Behind the right front pillar of our forklift, two arms carry the driver's monitor. From outside, people can knock against them through the wedge between the leaning pillar and the upright line of the monitor. Close that wedge.

Positions are behind the drive axle and above the floor. The pillar's outer face is flat over about 41 mm, and its centre line runs from 271 at height 1,535 to 363 at height 1,812. The pillar is box tube with a 6.35 mm wall that can be tapped. The wedge to cover reaches back to 425 and from height 1,520 to 1,865. It is about 130 wide at the bottom and 15 at the top.

Allow for a push of 200 N at the free rear edge. The shield should lie close to the pillar and have no sharp edges, as it is at head height. 120 a year.

A flat plate on the pillar's outer face closes the wedge with no frame of its own. It is laser-cut from 3.04 mm DC01 sheet and painted.

The front edge follows the pillar's lean and the rear edge is upright at 426 mm. That gives a plate 192 mm wide at the bottom, 76 mm at the top and about 350 mm high.

Four M6 screws go into threads in the pillar, in two pairs near the ends. They follow the pillar's centre line, so each thread lies in the flat part of the tube's face.

The widest overhang, about 130 mm, is at the bottom. A 200 N push there makes 26 N m; spread over 150 mm of plate, that is roughly 110 MPa, so the sheet springs back. The corners have a 4 mm radius, and all four edges are broken on both faces with the grinder.

The part in OpenSCAD (millimetres):

```openscad
// Monitor shield. x points forward from the drive axle, so positions behind it are negative; the pillar's outer face is 545 to the right of the truck's middle, at y = -545.

$fn = 96;

T3 = 3.04;
CLEAR_6 = 6.6;

PILLAR_OUT = 545;
SHIELD = [[-426, 1520], [-234, 1517], [-350, 1868], [-426, 1868]];
SHIELD_SCREWS = [[-271, 1535], [-283, 1578], [-346, 1765], [-363, 1812]];
CORNER_R = 4;


module outline(points, r) {
    offset(r = r) offset(delta = -r) polygon(points);
}


// Holes through a plate that lies across y, at (x, z).
module cross_holes(points, d) {
    for (p = points) translate(p) circle(d = d);
}


translate([0, -PILLAR_OUT, 0])
    rotate([90, 0, 0])
        linear_extrude(height = T3)
            difference() {
                outline(SHIELD, CORNER_R);
                cross_holes(SHIELD_SCREWS, CLEAR_6);
            }
```
